An illuminator's tail has to stand 24 mm above a microscope's shelf, level with its front end. Design what goes between.

Datum: optical axis at x = y = 0, heights from the shelf's top. The tail is 92 mm wide, with its lower edges rounded by 3, so its flat underside is 86 mm wide; it runs back to y 232. Ahead of y 79 a deeper part of the illuminator hangs down. A spigot on the optical axis centres the front end in the shelf, but it stays 0.5 mm clear of the shelf's top and doesn't rest on it. The shelf is 110 mm wide and ends at y 240. M6 screws, 40 long, pass down through 8 mm of the illuminator into the shelf's threads at (±37.5, 125) and (±37.5, 225).

Illuminator and head weigh 6 kg together, and their centre is at y 20, so they tip forward. All this rides on a motorised stage, so spare us dead weight. 150 a year.

The load tips forward, so what counts is a firm front edge as far forward as possible. The riser starts at y 80, 1 mm behind the hanging part, and runs to y 232, 88 mm wide. About that edge the load gives 59 N x 60 mm = 3.5 N m; the rear screws, 145 mm behind it, hold that with 12 N each.

It is milled from 6061 aluminium in one piece. Four separate spacers would be lighter, but would have to be matched in height and held in place while the illuminator is lowered.

To save mass it is hollowed from below, 60 x 132 mm and 19 mm deep. That takes out about 0.4 kg of 0.87. A 5 mm roof stays, with side walls of 14 mm and end walls of 10. The side walls are that thick because the 6.6 mm screw holes run down through them, with 3.2 mm of metal outside. The screws keep 8 mm of thread in the shelf.

The model, in build123d:

```python
"""Riser. Lifts the illuminator's tail to its height. Here z counts from the table under the microscope, so the shelf's top is at 409."""

import math
from build123d import *

CLEARANCE = {2: 2.4, 2.5: 2.9, 3: 3.4, 4: 4.5, 5: 5.5, 6: 6.6, 8: 9.0}
COUNTERBORE = {3: 6.0, 4: 7.5, 5: 9.5, 6: 11.0, 8: 14.0}
CARBIDE_POINT = 140
TABLE_GRID = 25
UP = (0, 0, 1)
SHELF_TOP = 409
ILLUMINATOR_BOLTS = [(x * TABLE_GRID, y * TABLE_GRID) for x in (-1.5, 1.5) for y in (5, 9)]
RISER_W, RISER_Y, RISER_TOP = 88, (80, 232), 433


def facing(at, way):
    return Plane(origin=at, z_dir=way).location


def level(spots, z):
    return [(x, y, z) for x, y in spots]


def span(size):
    return size if isinstance(size, tuple) else (-size, size)


def block(x, y, z, r=0, mode=Mode.ADD, frame=Location()):
    """A box between limits (one number: to each side of 0), its upright edges rounded by r."""
    (x0, x1), (y0, y1), (z0, z1) = (sorted(span(s)) for s in (x, y, z))
    with BuildSketch(Plane(frame).offset(z0)) as outline:
        with Locations(((x0 + x1) / 2, (y0 + y1) / 2)):
            RectangleRounded(x1 - x0, y1 - y0, r) if r else Rectangle(x1 - x0, y1 - y0)
    extrude(outline.sketch, amount=z1 - z0, mode=mode)


def pocket(x, y, z, r=0, frame=Location()):
    block(x, y, z, r, Mode.SUBTRACT, frame)


def section(points):
    """Half a section about Z from (r, z); a third number bends the way to that point into an arc of that radius."""
    with BuildSketch(Plane.XZ) as half:
        with BuildLine():
            for a, b in zip(points, points[1:] + points[:1]):
                RadiusArc(a[:2], b[:2], b[2]) if len(b) > 2 else Line(a[:2], b[:2])
        make_face()
    return half.sketch


def hole(p, kind, spots, way, d, depth, through, core, run_on, sink=None, mouth=0, pitch=0, flat=False, point=CARBIDE_POINT):
    """Holes from the face that looks along way. The piece keeps a table of them, and its shape before the first."""
    if not hasattr(p, "holes"):
        p.holes, p.blank = [], p.part
    p.holes += [dict(kind=kind, at=tuple(s), way=tuple(way), d=d, depth=depth, through=through, core=core, run_on=run_on, sink=sink, mouth=mouth, pitch=pitch, flat=flat) for s in spots]
    if sink:
        wall = [(0, sink[2]), (sink[0] / 2, sink[2]), (sink[0] / 2, -sink[1]), (d / 2, -sink[1])]
    else:
        wall = [(0, 0), (mouth / 2, 0), (d / 2, (d - mouth) / 2)] if mouth else [(0, 0), (d / 2, 0)]
    tip = 0 if flat else core / 2 / math.tan(math.radians(point / 2))
    floor = [(core / 2, -depth), (core / 2, -depth - run_on)] if run_on and not through else []
    cutter = Solid.revolve(section(wall + [(d / 2, -depth)] + floor + [(0, -depth if through else -depth - run_on - tip)]).face(), 360, Axis.Z)
    with Locations(*(facing(s, way) for s in spots)):
        add(cutter, mode=Mode.SUBTRACT)


def screw_holes(p, spots, way, size, depth, sunk=0, countersunk=False, above=0, sink_d=None):
    """Clearance holes, counterbored to the depth sunk (and through what stands above the spot) or countersunk for ISO 10642."""
    sink = (sink_d or COUNTERBORE[size], sunk, above) if sunk else None
    hole(p, "drill", spots, way, CLEARANCE[size], depth, True, CLEARANCE[size], 0, sink, 2.24 * size if countersunk else 0)


def finished(p):
    part = p.part
    part.holes, part.blank, part.profile = getattr(p, "holes", []), getattr(p, "blank", part), getattr(p, "profile", None)
    return part


with BuildPart() as p:
    block(RISER_W / 2, RISER_Y, (SHELF_TOP, RISER_TOP), 3)
    pocket(RISER_W / 2 - 14, (RISER_Y[0] + 10, RISER_Y[1] - 10), (SHELF_TOP, RISER_TOP - 5), 8.5)
    screw_holes(p, level(ILLUMINATOR_BOLTS, RISER_TOP), UP, 6, RISER_TOP - SHELF_TOP)

result = finished(p)
```
